- Closes the top and rear of a winch case on a vehicle lift, so that nobody reaches the chain.
- The case has two upright steel walls, 64 mm over their outer faces. They are welded to a foot plate, whose top is at z 0 and which reaches 15 mm behind them, and by their front edges to a mast. Datum: the walls' lower front corner; y to the rear, z up.
- Wall edge: up from y 155, z 0 to z 114, then leaning forward 7.5 degrees to a corner at y 133, z 280, rounded to 45 mm radius, then rising forward at 25 degrees to y 0, z 342.
- Three cross bars lie flush with this edge, each with M4 threads 17 mm either side of the middle: at z 22 and z 94 on the rear edge, and at y 102 on the slope.
- One screw at z 94 also holds a cord clip.
- It comes off when the chain is serviced.
- Knocks from luggage, vibration, damp.
- 1,500 a year.

The edge is one continuous path, so the cover can be one strip laid over it, with no joints for a finger or a strap end to find. I make it from 1.5 mm S235 sheet, as wide as the case at 64 mm, laser cut and powder coated.

The press brake makes the slight bend at the knee in one stroke. The 45 mm curve takes a row of small strokes, so no special tool is needed.

The strip needs no side flanges, since it bears on both walls' edges and on the three cross bars. Six 4.5 mm holes match the bars' M4 threads. At the bottom it stops 6 mm above the foot, and at the top 6 mm short of the walls' front edge, which keeps it clear of the welds there.

CAD program (FreeCAD, mm):

```python
"""Chain cover."""

from math import cos, radians, sin, tan
import FreeCAD as App
import Part
from FreeCAD import Vector

BACK = Vector(0, 1, 0)
SIDES = (-1, 1)
CLEAR = {3: 3.4, 4: 4.5, 5: 5.5, 6: 6.6, 10: 10.5, 12: 13}
COVER_T = 1.5
HOUSING_W, HOUSING_L, HOUSING_H, HOUSING_KNEE, TOP_SLOPE, LEAN, HOUSING_R = 64, 155, 342, 114, 25, 7.5, 45


def on_slope(run):
    """Point on the housing's top edge, from its front bottom corner."""
    return run, HOUSING_H - run * tan(radians(TOP_SLOPE))


def outside(point, below, above):
    """Point on the cover's outer face, where walls facing below and above (degrees up from the back) meet."""
    way, half = radians((above + below) / 2), radians((above - below) / 2)
    reach = COVER_T / cos(half)
    return point[0] + reach * cos(way), point[1] + reach * sin(way)


CREST = on_slope((HOUSING_L - (HOUSING_H - HOUSING_KNEE) * tan(radians(LEAN))) / (1 - tan(radians(TOP_SLOPE)) * tan(radians(LEAN))))
TIE_SEATS = [(on_slope(102), Vector(0, sin(radians(TOP_SLOPE)), cos(radians(TOP_SLOPE)))), ((HOUSING_L, HOUSING_KNEE - 20), BACK), ((HOUSING_L, 22), BACK)]
TIE_SCREWS = [s * 17 for s in SIDES]

TOP_WAY = 90 - TOP_SLOPE
inner = [(HOUSING_L, 6), (HOUSING_L, HOUSING_KNEE), CREST, on_slope(6)]
outer = [outside(point, *ways) for point, ways in zip(inner, [(0, 0), (0, LEAN), (LEAN, TOP_WAY), (TOP_WAY, TOP_WAY)])]

profile = [Vector(-HOUSING_W / 2, y, z) for y, z in inner + outer[::-1]]
cover = Part.Face(Part.makePolygon(profile + profile[:1])).extrude(Vector(HOUSING_W, 0, 0))

# bends at the knee and the crest
for (y, z), r in [
    (inner[1], 3),
    (outer[1], 3 + COVER_T),
    (inner[2], HOUSING_R),
    (outer[2], HOUSING_R + COVER_T),
]:
    corner = Vector(0, y, z)
    edge = min(cover.Edges, key=lambda e: e.CenterOfMass.distanceToPoint(corner))
    cover = cover.makeFillet(r, [edge])

# tie screw holes
for (y, z), way in TIE_SEATS:
    for x in TIE_SCREWS:
        cover = cover.cut(Part.makeCylinder(CLEAR[4] / 2, 2 * COVER_T, Vector(x, y, z) - way * COVER_T, way))

result = cover
Part.show(result)
```
